- Last gear of a toy's drive. It turns freely on a fixed 12 mm steel axle and drives the road wheel beside it.
- Positions are along the axle from the gearbox's mounting face.
- Driving pinion: nylon, 12 teeth, module 1.75, 20°, shift +0.35, axis 42 mm away, teeth from 23.6 to 37.7 mm. They thin by 0.6° a side toward the wheel.
- Inboard, a fixed sleeve on the axle ends at 24.1 mm.
- The case leaves a radius of 34 mm. Its lid, from 38.5 to 41 mm, has a 43.4 mm hole.
- The wheel's inner face is at 45 mm. Behind it is a cavity 27 mm deep, outside a hub of 10.7 mm radius. Six radial ribs cross it, 60° apart and 1.8 mm thick at the face.
- Torque 2.1 N m rated, 6.1 N m stalled; up to 72 rpm; greased.
- 40,000 a year.

This gear is also its own bearing, so I mould it in acetal, which slides well on steel and wears little against a nylon pinion. It has 36 teeth, for 3:1, 13.2 mm wide. At a stall they carry 6,100 / 31.5 = 194 N.

The teeth taper by 0.6° the opposite way to the pinion's. The gear leaves its mould, yet the flanks stay parallel. A 2.5 mm web joins the rim to the hub, which avoids a thick, sinking disc.

A crown of 18 to 21 mm radius passes through the lid's hole and reaches 11 mm into the wheel. Six slots in it, 2.3 mm wide at their floors, take the wheel's ribs, so the drive needs no extra part and the wheel slides straight on.

The bore is drilled to 12.2 mm after moulding, because a drafted bore would bear at one end only. It is 20.4 mm long, with 0.2 mm of play to the sleeve and 0.3 mm to the wheel.

The part in build123d (millimetres):

```python
"""Output gear."""

import math
from functools import cache
from itertools import combinations
from build123d import *

UP = (0, 0, 1)
CORE_DRAFT = 0.6  # degrees on bosses, wells and ribs
GAP = 0.3  # between neighbouring mouldings
RIB = 1.5  # a rib's thickness at its tip
LEAD_IN = 0.6  # chamfer at the mouths of running bores
AXLE_D = 12
WHEEL_X = 197
WHEEL_RIBS = 6
WHEEL_RIB = 1.8
STAGES = [(10, 46, 0.8), (12, 40, 1), (12, 36, 1.25), (12, 36, 1.75)]
SHIFT, BACKLASH, ROOT_ROUND = 0.35, 0.14, 0.3  # in modules
GEAR_Z = [(3.2, 7.7, 14.2), (8.4, 13.9, 23.9), (14.6, 23.6, 37.7), (24.3, 37.5)]  # wheel's foot, wheel's top, pinion's top
CASE_X = 152
RUNNING_BORE = AXLE_D + 0.2
STRAIGHT_TEETH = 8  # wider teeth are drafted, a pinion's against its wheel's, so that their flanks stay parallel
CROWN = (18, 21, 56)


def dot(a, b):
    return a[0] * b[0] + a[1] * b[1] + a[2] * b[2]


def cross(a, b):
    return (a[1] * b[2] - a[2] * b[1], a[2] * b[0] - a[0] * b[2], a[0] * b[1] - a[1] * b[0])


def step(a, b, k=1.0):
    return (a[0] + k * b[0], a[1] + k * b[1], a[2] + k * b[2])


def unit(a):
    return step((0, 0, 0), a, 1 / math.sqrt(dot(a, a)))


@cache
def bounds(points):
    """The planes (normal, distance) that bound the points."""
    found = {}
    for a, b, c in combinations(points, 3):
        normal = cross(step(b, a, -1), step(c, a, -1))
        if dot(normal, normal) < 1e-6:
            continue
        normal = unit(normal)
        level, way = dot(normal, a), 0
        for p in points:
            off = dot(normal, p) - level
            if off * way > 1e-5:
                break
            if not way and abs(off) > 1e-5:
                way = -math.copysign(1, off)
        else:
            normal = step((0, 0, 0), normal, way)
            found[tuple(round(v, 4) + 0 for v in normal)] = (normal, level * way)
    return list(found.values())


def bounded(planes):
    """The convex solid behind all the planes."""
    faces = []
    for normal, level in planes:
        u = unit(cross(normal, (0.3, 0.5, 0.8)))
        rim = [step(step(step((0, 0, 0), normal, level), u, 4000 * i), cross(normal, u), 4000 * j) for i, j in ((1, 0), (0, 1), (-1, 0), (0, -1))]
        for other, limit in planes:
            off, kept = [dot(other, p) - limit for p in rim], []
            for p, q, a, b in zip(rim, rim[1:] + rim[:1], off, off[1:] + off[:1]):
                if a <= 1e-8:
                    kept.append(p)
                if min(a, b) < -1e-8 and max(a, b) > 1e-8:
                    kept.append(step(p, step(q, p, -1), a / (a - b)))
            rim = kept
        rim = [p for p, q in zip(rim, rim[1:] + rim[:1]) if math.dist(p, q) > 1e-5]
        if len(rim) > 2:
            faces.append(Face(Wire.make_polygon(rim)))
    return Solid(Shell(faces)).fix()


def rib(a, b, way, height, thick=RIB):
    """A drafted rib whose tip runs from a to b and whose root lies height further along way."""
    run, way = Vector(b) - Vector(a), Vector(way)
    side, grow = run.cross(way).normalized(), height * math.tan(math.radians(CORE_DRAFT))
    rims = [Wire.make_polygon([Vector(p) + way * h + side * j * (thick / 2 + g) + run.normalized() * i * g for p, i, j in ((a, -1, -1), (b, 1, -1), (b, 1, 1), (a, -1, 1))]) for h, g in ((0, 0), (height, grow))]
    return bounded(bounds(tuple(tuple(v) for rim in rims for v in rim.vertices())))


def turned(points):
    """A ring from its section (r, z)."""
    return Solid.revolve(Face(Wire.make_polygon([(r, 0, z) for r, z in points])), 360, Axis.Z)


def ring_of(solid, count, start=0.0):
    return [solid.rotate(Axis.Z, start + 360 * k / count) for k in range(count)]


def polar(r, degrees, z=0.0):
    return (r * math.cos(math.radians(degrees)), r * math.sin(math.radians(degrees)), z)


def tooth_outline(count, module, shift, z, phase, grow=0.0):
    """Involute teeth of 20 degrees, so much fuller all round; the first tooth's middle lies at phase."""
    pitch, angle = count * module / 2, math.radians(20)
    base, tip, root = pitch * math.cos(angle), pitch + module * (1 + shift - 0.15 * (shift > 0)) + grow, pitch - module * (1.25 - shift) + grow
    involute = lambda r: (lambda a: math.tan(a) - a)(math.acos(min(base / r, 1)))
    half = lambda r: math.degrees((module * (math.pi / 2 + 2 * shift * math.tan(angle) - BACKLASH / 2)) / (2 * pitch) + grow / base + involute(pitch) - involute(r))
    start = max(base, root + ROOT_ROUND * module)
    radii, edges = [start + (tip - start) * k for k in (0, 0.45, 1)], []
    for k in range(count):
        a, b = (phase + 360 * n / count for n in (k, k + 1))
        rise, fall = ([polar(r, a + way * half(r), z) for r in radii[::-way]] for way in (-1, 1))
        gap = [fall[-1], polar(root, (a + b) / 2, z), polar(start, b - half(start), z)]  # the root is one round
        edges += [Edge.make_three_point_arc(*rise), Edge.make_line(rise[-1], fall[0]), Edge.make_three_point_arc(*fall), Edge.make_three_point_arc(*gap)]
    return Wire(edges)


def teeth(count, module, shift, z0, z1, phase, draft=0.0):
    """With a draft they are thinner at the top, with a negative one at the foot."""
    if not draft or z1 - z0 <= STRAIGHT_TEETH:
        return Solid.extrude(Face(tooth_outline(count, module, shift, z0, phase)), (0, 0, z1 - z0))
    grow = (z1 - z0) / 2 * math.tan(math.radians(draft))
    return Solid.make_loft([tooth_outline(count, module, shift, z, phase, g) for z, g in ((z0, grow), (z1, -grow))], ruled=True)


def running_bore(d, z0, z1):
    """A parallel bore with a lead-in at each mouth; it is drilled out after moulding."""
    r = d / 2
    return turned([(0, z0), (r + LEAD_IN, z0), (r, z0 + LEAD_IN), (r, z1 - LEAD_IN), (r + LEAD_IN, z1), (0, z1)])


def gear_wheel(stage, hub):
    """The driven wheel of a stage: a rim and a hub under a web."""
    _, count, module = STAGES[stage]
    foot, top = GEAR_Z[stage][:2]
    rim = module * (count / 2 - 1.25 - SHIFT) - 1.2 - module
    return teeth(count, module, -SHIFT, foot, top, 180 / count, -CORE_DRAFT) - turned([(hub, foot - 1), (rim, foot - 1), (rim - 0.15, top - 2.5), (hub + 0.15, top - 2.5)])


inner, outer, end = CROWN
(foot, web), face, hub = GEAR_Z[3], WHEEL_X - CASE_X, AXLE_D / 2 + 2.7
with BuildPart() as gear:
    add(gear_wheel(3, hub))
    add(turned([(4, web), (hub + 0.1, web), (hub, face - GAP), (4, face - GAP)]))
    add(turned([(inner - 0.25, web), (outer + 0.25, web), (outer, end), (inner, end)]))
    # slots that take the wheel's ribs
    add(ring_of(rib((14, 0, face - 0.6), (25, 0, face - 0.6), UP, 13, WHEEL_RIB + 0.5), WHEEL_RIBS, 30), mode=Mode.SUBTRACT)
    add(running_bore(RUNNING_BORE, foot, face - GAP), mode=Mode.SUBTRACT)

result = gear.part
```
